Where each wheel arm pivots on our tracked robot, the 4.76 mm steel hull wall is too limber. Please design a reinforcement for its inner face. There are eight per machine, 160 a year, and one design should serve left and right sides and arms that point either way.

Origin at the pivot, x toward the wheel, y up. A steel boss of 38.1 mm diameter stands in from the wall at (0, 0). A bump-stop peg with a 12 mm spigot passes through the wall at (63, 51.8) and should be held by your part too. At some stations another boss, 25 mm across, ends flush with the wall's inner face near (-40, -31) and is welded round there.

In a bump the wheel pushes up with 2 kN, 105 mm outside the wall, which bends the wall with 210 Nm at the pivot. The hull's inside is dry.

The 210 Nm enters the wall round one boss, so the extra metal belongs there and not over the whole side. I use a flat S355 plate 3.42 mm thick, laser cut and welded to the wall. Where the weld makes the two act as one, 8.18 mm replaces 4.76: the wall becomes (8.18 / 4.76)³ = 5.1 times as stiff in bending, and bending strength rises by (8.18 / 4.76)² = 2.95.

The outline is a taut band round two circles: 50 mm radius at the pivot and 20 at the peg. It ties the bump stop to the pivot. The peg's spigot gets 8.18 mm of support instead of 4.76.

The bores are 38.4 and 12.3, with 0.3 of play for fitting before the weld. A round notch of 40 mm at (-40, -31) leaves about 7 mm round the neighbouring boss for its weld. Some stations don't need the notch, but with it one flat part does all eight places, simply turned over for the other hand.

The part in FreeCAD (millimetres):

```python
"""Pivot doubler."""

import FreeCAD as App
import Part
from FreeCAD import Vector
from math import acos, atan2, cos, degrees, hypot, radians, sin

T34 = 3.42
BOSS_D = 38.1
WELD_PLAY = 0.3
BUMP = (63, 51.8)
PEG_SPIGOT = 12
DOUBLER, DOUBLER_NOTCH = [(0, 0, 50), (*BUMP, 20)], ((-40, -31), 40)  # on the hull wall's inner face, round the pivot's boss; the notch clears the neighbouring boss


def polar(r, angle, centre=(0, 0)):
    return Vector(centre[0] + r * cos(radians(angle)), centre[1] + r * sin(radians(angle)), 0)


def tangents(circles):
    """For each circle (x, y, r), taken anticlockwise, the direction of the point where a taut band leaves it."""
    return [degrees(atan2(b[1] - a[1], b[0] - a[0]) - acos((a[2] - b[2]) / hypot(b[0] - a[0], b[1] - a[1])))
            for a, b in zip(circles, circles[1:] + circles[:1])]


def taut_band(circles):
    """The shape inside a taut band round the circles."""
    leave = tangents(circles)
    edges = []
    for k, (x, y, r) in enumerate(circles):
        nx, ny, nr = circles[(k + 1) % len(circles)]
        start = leave[k - 1]
        sweep = (leave[k] - start) % 360
        end = polar(r, leave[k], (x, y))
        edges.append(Part.Arc(polar(r, start, (x, y)), polar(r, start + sweep / 2, (x, y)), end).toShape())
        edges.append(Part.LineSegment(end, polar(nr, leave[k], (nx, ny))).toShape())
    return Part.Face(Part.Wire(edges))


def holes(plate, places, d):
    """Cuts round holes through the plate."""
    return plate.cut([Part.makeCylinder(d / 2, T34 + 2, Vector(x, y, -1)) for x, y in places])


piece = taut_band(DOUBLER).extrude(Vector(0, 0, T34))
piece = holes(piece, [(0, 0)], BOSS_D + WELD_PLAY)
piece = holes(piece, [BUMP], PEG_SPIGOT + WELD_PLAY)
piece = holes(piece, DOUBLER_NOTCH[:1], DOUBLER_NOTCH[1])

result = piece.removeSplitter()
Part.show(result)
```
